This part joins a NEMA 17 motor to a strain wave gear and keeps the gear's grease out of the motor. Measure from the motor's face, z = 0, forward.

- Motor: pilot 21.99 mm, 2 mm long. Two M3 screws on one diagonal of the 31 mm hole square reach to z = 4.5.
- Lip seal, 5 × 22 × 7 mm, between motor and gear.
- Gear flange: its rear face lies at z = 12.5. Two M4 screws on a 49 mm circle, on the other diagonal, reach back to z = 3.5.
- O-ring, 37 × 1 mm, in a chamfer round the gear ring at the flange's rear. It seals against this part at z = 12.5, within 39.8 mm across.
- Fixed gear ring: 36.99 mm across, its rear face at z = 11. Eight screw heads, 1.6 mm high, stand behind it on a 33.6 mm circle. A 2 mm dowel on that circle, 22.5° clockwise from an M4 screw as seen from the front, ends at z = 8.7.
- The wave cam is rigid on the motor shaft, so ring and pilot must share an axis within about 0.02 mm.
- It carries a 0.4 kg motor and 0.25 N m, in a unit that passes a 50 mm square.
- 2,000 a year.

Two bores on one axis are the whole point, so I mill the part from square 6061 bar and bore both in one set-up. The 22 mm bore takes the motor's pilot for 2 mm and then the 7 mm seal, which saves a separate seal seat. That puts the floor at z = 9.

From there a 37 mm bore runs to the front face. It centres the gear ring over 1.5 mm and leaves 2 mm behind it, so the 1.6 mm screw heads clear the floor by 0.4 mm. The dowel reaches 0.3 mm below the floor, into a 2.5 mm pocket 0.7 mm deep.

The outline is the motor's 42 mm square with its corners cut to 55 mm across, which leaves 2.5 mm of wall beside the large bore. The M3 threads are blind and 6 mm deep, for 4.5 mm of screw. The M4 holes are tapped right through and take 9 mm. Bore mouths are broken by 0.2 mm so the seal goes in uncut.

The part in CadQuery (millimetres):

```python
"""Adapter."""

import math
import cadquery as cq

FRAME = 42
BREAK = 0.2
MOTOR_HOLES = 31  # NEMA 17 square
TIE_CIRCLE = MOTOR_HOLES * math.sqrt(2)
SCREW_DIAGONAL, FREE_DIAGONAL = 45, 135  # of the M4 screws; of the M3 screws
TAP_ROOM = 1.5  # a blind hole is drilled this much deeper than its thread
PILOT_D, PILOT_L = 22, 2  # NEMA 17 pilot
ADAPTER_L = 12.5
HOUSING_CORNER_D = 55
MOUNT_CIRCLE = 49
SEAL_W = 7
ADAPTER_FLOOR = PILOT_L + SEAL_W
TIE_THREAD_L = 6  # blind; the M3 screws take 4.5 of it
SPLINE_D = 37
SPLINE_SCREWS = 8
SPLINE_CIRCLE = 33.6
DOWEL_ANGLE = 180 / SPLINE_SCREWS
DOWEL_POCKET_D = 2.5
DOWEL_POCKET_DEPTH = 0.7


def polar(radius, angle):
    return radius * math.cos(math.radians(angle)), radius * math.sin(math.radians(angle))


def on_circle(diameter, count, start=0):
    return [polar(diameter / 2, start + 360 * k / count) for k in range(count)]


def frame_block(corner_d, length):
    """The square frame, its corners cut to a circle."""
    corners = cq.Workplane("XY").circle(corner_d / 2).extrude(length)
    return cq.Workplane("XY").rect(FRAME, FRAME).extrude(length).intersect(corners)


TIE_SCREW_HOLES = on_circle(TIE_CIRCLE, 2, FREE_DIAGONAL)
HOUSING_SCREW_HOLES = on_circle(MOUNT_CIRCLE, 2, SCREW_DIAGONAL)
DOWEL_HOLE = polar(SPLINE_CIRCLE / 2, DOWEL_ANGLE)

bottom = cq.Workplane("XY")
floor = cq.Workplane("XY", origin=(0, 0, ADAPTER_FLOOR))
top = cq.Workplane("XY", origin=(0, 0, ADAPTER_L))

seal_mouth = cq.selectors.BoxSelector(
    (-PILOT_D, -PILOT_D, ADAPTER_FLOOR - 0.1),
    (PILOT_D / 2 + 1, PILOT_D / 2 + 1, ADAPTER_FLOOR + 0.1),
    boundingbox=True,
)

adapter = (
    frame_block(HOUSING_CORNER_D, ADAPTER_L)
    .faces(">Z").workplane().hole(PILOT_D)
    .faces(">Z").workplane().hole(SPLINE_D, ADAPTER_L - ADAPTER_FLOOR)
    .faces("<Z or >Z").edges().chamfer(BREAK)
    .edges(seal_mouth).chamfer(BREAK)
    .copyWorkplane(bottom).pushPoints(TIE_SCREW_HOLES).circle(3 / 2).cutBlind(TIE_THREAD_L)
    .copyWorkplane(bottom).pushPoints(TIE_SCREW_HOLES).circle(2.5 / 2).cutBlind(TIE_THREAD_L + TAP_ROOM)
    .copyWorkplane(top).pushPoints(HOUSING_SCREW_HOLES).hole(4)
    .copyWorkplane(floor).pushPoints([DOWEL_HOLE]).hole(DOWEL_POCKET_D, DOWEL_POCKET_DEPTH)
)

result = adapter
```
